Signal lights sit behind the slanted corners of a warehouse robot's body. Each needs a cover that lets the light through when lit and looks dark when it is off.

From the centre of the light, on the outer face of the body:
- The body is 1.5 mm sheet with a slot 120 x 12 mm, ends rounded.
- An LED bar behind the sheet shines through it. It has two M3 threads, 68 mm to each side, which are reached through the sheet. M3 x 12 screws with 5.7 mm heads are to hold cover, sheet and bar together.
- The flat part of the corner leaves 160 x 70 mm for the cover.
- Fitters must be able to replace it from outside.
- It gets wiped and occasionally brushed by cartons, indoors.

The need is 800 a year.

A flat plate is all that the light needs, so I cut it by laser from 3 mm smoked acrylic. Smoked sheet hides the LEDs when they are off and still passes their light. A moulded lens would need a tool, and a flat face gives it nothing to shape.

The plate is 150 x 20 mm. It covers the slot with 15 mm to spare at each end and 4 mm above and below. The screws stand 136 mm apart, outside the slot, each 7 mm from the plate's end. Their holes are 3.4 mm, which leaves the acrylic a little free round an M3 screw.

At 3 mm thick, the plate and the sheet use 4.5 mm of the screw's 12 mm, and 7.5 mm remain to reach the bar's thread. The corners have a 2 mm radius, so that passing cartons don't catch on a point.

The model, in FreeCAD:

```python
"""Light lens."""

import FreeCAD as App
import Part
from FreeCAD import Vector

LIGHT_L = 150
LIGHT_H = 20
LIGHT_T = 3
LIGHT_SCREWS = 136
SIDES = (-1, 1)


def grid(a, b):
    return [(i * a / 2, j * b / 2) for i in SIDES for j in (SIDES if b else (0,))]


def make_light_lens():
    lens = Part.makeBox(LIGHT_L, LIGHT_H, LIGHT_T, Vector(-LIGHT_L / 2, -LIGHT_H / 2, 0))
    corners = [e for e in lens.Edges if e.BoundBox.ZLength > LIGHT_T / 2]
    lens = lens.makeFillet(2, corners)
    holes = [
        Part.makeCylinder(3.4 / 2, LIGHT_T + 2, Vector(x, y, -1))
        for x, y in grid(LIGHT_SCREWS, 0)
    ]
    return lens.cut(holes)


result = make_light_lens()
Part.show(result)
```
